- Covers the front of a drone's obstacle sensor and lets its infrared beam out.
- It is glued into a recess with round ends: 22.4 × 9.2 mm and 1.0 deep, with corners of 4.3 mm radius.
- In the middle, a 3 mm infrared lamp of 940 nm points straight out. Its tip ends 0.3 mm below the recess's floor, in a 3.15 mm hole.
- The inside must look dark from outside.
- The sensor's side lamps have round collars of 5.4 mm; the front should match them.
- It meets walls and fingers, in dry air up to 40 °C.
- Need: 200,000 a year.

Dark polycarbonate can be tinted to hide the inside and still pass 940 nm, and it stands knocks. The raised collar that the front needs rules out a plain sheet cutting, so the window is moulded.

It fills the recess with 0.1 mm of play all round. The rim is 1.4 mm thick and stands 0.4 mm proud. The face inside it is sunk 0.2 mm, so the 0.8 mm rim keeps most scratches off it.

A round boss of 5.4 mm in the middle repeats the side collars and stands 1 mm above the face. Solid, it would be 2.2 mm thick, and would sink and dim the beam. A 3 mm pocket from behind, 0.9 mm deep, leaves 1.3 mm over the lamp, close to the 1.2 mm of the plate. The boss stands 0.8 mm above the rim, so it meets walls first and gets scratched right over the lamp. Scratches there scatter some of the beam, but hardly block it.

Both round ends are cut flat by 0.4 mm. The gate sits on one of them, and its stub stays clear of the recess's wall. The boss's front edge is rounded to 0.3 mm.

The part in FreeCAD (millimetres):

```python
"""Pod window."""

import math
import FreeCAD as App
import Part
from FreeCAD import Vector

WALL = 1.2  # the plate, and the wall round the boss's pocket
THIN = 1.0  # the recess's depth and the edge round it, and the boss's height above the face
GAP = 0.1  # play round the window in its recess
GATE_FLAT = 0.4
POD_FRONT = (21.4, 12.2, 5.6)
PORT_D = 5.4


def tan(degrees):
    return math.tan(math.radians(degrees))


def inset(size, by):
    """The outline moved inward; its radii follow."""
    half_x, half_y, r = size
    return half_x - by, half_y - by, r - by


def outline(size, z=0.0):
    half_x, half_y, r = size
    x, y = half_x - r, half_y - r
    ends, edges = [], []
    for cx, cy, turn in ((x, y, 0), (-x, y, 90), (-x, -y, 180), (x, -y, 270)):
        angles = [math.radians(turn + a) for a in (0, 45, 90)]
        ends.append([Vector(cx + r * math.cos(a), cy + r * math.sin(a), z) for a in angles])
    for (start, mid, end), following in zip(ends, [*ends[1:], ends[0]]):
        edges.append(Part.Arc(start, mid, end).toShape())
        edges.append(Part.LineSegment(end, following[0]).toShape())
    return Part.Wire(edges)


def stadium(half_w, half_h):
    return half_w, half_h, half_h - 0.3


plan = inset(stadium(*POD_FRONT[1:]), THIN + GAP)
window = Part.Face(outline(plan)).extrude(Vector(0, 0, WALL + 0.2))

half_x, half_y = POD_FRONT[1] - THIN - GAP - GATE_FLAT, POD_FRONT[2]
window = window.common(Part.makeBox(2 * half_x, 2 * half_y, WALL + 0.2, Vector(-half_x, -half_y, 0)))

rim = inset(plan, 0.8)
floor = inset(rim, 0.2 * tan(30))
window = window.cut(Part.makeLoft([outline(floor, WALL), outline(rim, WALL + 0.2)], True, True))

window = window.fuse(Part.makeCylinder(PORT_D / 2, WALL + THIN)).removeSplitter()
top = [e for e in window.Edges if e.CenterOfMass.z > WALL + THIN - 0.001]
window = window.makeFillet(0.3, top)
window = window.cut(Part.makeCylinder(PORT_D / 2 - WALL, THIN - 0.1))

result = window
Part.show(result)
```
